This is the fastest ring of a pipette's volume counter: it turns with the thumbwheel, 10 µL a turn, must be readable to 0.5 µL, and once a turn moves a carry pinion by a quarter turn and otherwise holds it still. Measured down from the plane where it meets the next ring, the wheel's 9.4 mm sleeve has two opposite 2 mm slits from 1 mm onward, with a 7 mm screw inside; a fixed floor lies at 6.7 mm, a pointer's tip at 5.4 mm, and a spring of 11 mm outer diameter on the floor pushes the ring up with 1.3 N at a length of 3.8 mm. The pinion, module 0.65 with eight teeth, turns 9.15 mm off the axis, opposite the pointer, and reaches 0.6 mm past the plane, every second tooth 1.6 mm; the surrounding bore is 15.8 mm, the air 121 °C steam at times, and 10,000 are needed yearly.

Reading, carrying and taking the spring's thrust all have to fit in 6.7 mm of height, so they are stacked in one PVDF moulding, which bears the steam.

At the top are two gear teeth that push the pinion two teeth on, a quarter turn. Beside them a disc of 14.15 mm holds the pinion's long teeth for the rest of the turn, and an 18° notch lets one through during the carry. The disc just covers the tips of the two teeth, so they can't butt against a long tooth.

The drum below is 15.4 mm across. Its 50 ticks are 0.2 µL each and π × 15.3 / 50 = 0.96 mm apart, with a longer one at every 1 µL. They lie at the lower edge, by the pointer.

With ticks alone, the ring couldn't be read to 0.5 µL: the ten long ones are all alike, so 3 µL would look like 7 µL. The figures 0 to 9 therefore stand above the long ticks, 2 mm high, where 6.2 − 1.8 − 1.7 = 2.7 mm of the drum is plain. They give the whole microlitres, and 0.5 µL lies midway between two ticks, 0.96 / 2 = 0.48 mm from each. A UV laser marks the figures after moulding, since figures sunk into the drum's side would catch in the mould. The PVDF is coloured white with titanium dioxide, which the laser darkens. The 0 is at 90° in the program, and the others follow at rising angles, 36° apart. The laser's fixture holds the ring by its notch, because the ticks and keys don't show where the 0 goes.

The ring ends 0.5 mm above the floor, so the spring sits in an 11.4 mm pocket that starts 2.9 mm down. Two keys, 1.85 mm wide, enter the sleeve's slits and stay clear of the screw.

CAD program (FreeCAD, mm):

```python
"""Units ring, drawn upside down: z runs down from the plane where it meets the next ring.

At reading 0 the pointer is at 90 degrees and the pinion at -90.
"""

import math
import FreeCAD as App
import Part
from FreeCAD import Vector

SLEEVE_D = 9.4
SLIT_W = 2
RING_D = 15.4
TICKS = 50
DRIVER_L = 0.9
DISC_L = 0.8
MODULE = 0.65
RING_TEETH = 20
DISC_D = 14.15
UNITS_L = 6.2
UNITS_SEAT = 2.9
Z = Vector(0, 0, 1)


def polar(r, degrees, z=0):
    return Vector(r * math.cos(math.radians(degrees)), r * math.sin(math.radians(degrees)), z)


def tooth(teeth):
    """One involute tooth along x, 20 degrees, slightly short, with backlash."""
    pitch, pressure = MODULE * teeth / 2, math.radians(20)
    base, tip, root = pitch * math.cos(pressure), pitch + 0.85 * MODULE, pitch - 1.4 * MODULE

    def half(r):
        a = math.acos(base / r)
        return math.degrees((math.pi * MODULE / 2 - 0.08) / (2 * pitch) + math.tan(pressure) - pressure - math.tan(a) + a)

    flanks = [[polar(r, side * half(r)) for r in (base, (base + tip) / 2, tip)] for side in (-1, 1)]
    feet = [polar(root, side * half(base)) for side in (-1, 1)]
    outline = [
        Part.LineSegment(feet[0], flanks[0][0]),
        Part.Arc(*flanks[0]),
        Part.LineSegment(flanks[0][2], flanks[1][2]),
        Part.Arc(*flanks[1][::-1]),
        Part.LineSegment(flanks[1][0], feet[1]),
        Part.LineSegment(feet[1], feet[0]),
    ]
    return Part.Face(Part.Wire([curve.toShape() for curve in outline]))


def counter_ring(length):
    """Hub, locking disc and drum, with the two carry teeth just past the pinion."""
    step, root, drum = 360 / RING_TEETH, MODULE * (RING_TEETH - 2.5), DRIVER_L + DISC_L
    notch = -90 - step

    corners = [Vector(0, 0, DRIVER_L), polar(9, notch - step / 2, DRIVER_L), polar(9, notch + step / 2, DRIVER_L)]
    gap = Part.Face(Part.makePolygon(corners + corners[:1])).extrude(Vector(0, 0, DISC_L))
    disc = Part.makeCylinder(DISC_D / 2, DISC_L, Vector(0, 0, DRIVER_L)).cut(gap)

    hub = Part.makeCylinder(root / 2, drum)
    carry = tooth(RING_TEETH).extrude(Vector(0, 0, drum))
    teeth = [carry.rotated(Vector(), Z, notch + side * step / 2) for side in (-1, 1)]

    body = Part.makeCone(RING_D / 2, (RING_D - 0.1) / 2, length - drum, Vector(0, 0, drum))
    return hub.multiFuse(teeth + [disc, body]).removeSplitter()


ring = counter_ring(UNITS_L)

# spring pocket
ring = ring.cut(Part.makeCylinder((SLEEVE_D + 0.15) / 2, UNITS_SEAT))
ring = ring.cut(Part.makeCone(11.4 / 2, 11.5 / 2, UNITS_L - UNITS_SEAT, Vector(0, 0, UNITS_SEAT)))

# keys
key_w = SLIT_W - 0.15
key = Part.makeBox(1.6, key_w, UNITS_SEAT - DRIVER_L - DISC_L,
                   Vector(SLEEVE_D / 2 - 1.6 / 2, -key_w / 2, DRIVER_L + DISC_L))
ring = ring.multiFuse([key, key.rotated(Vector(), Z, 180)]).removeSplitter()

# every fifth tick is longer
# a laser marks the figures 0 to 9 at the long ticks, in the order of i, between z = 1.7 and 4.4, with their tops toward z = 0
ticks = []
for i in range(TICKS):
    tick = 1.8 if i % (TICKS // 10) == 0 else 1.3
    groove = Part.makeBox(0.5, 0.35, tick, Vector(RING_D / 2 - 0.5 / 2, -0.35 / 2, UNITS_L - tick))
    ticks.append(groove.rotated(Vector(), Z, 90 + i * 360 / TICKS))
ring = ring.cut(ticks)

result = ring.removeSplitter()
Part.show(result)
```
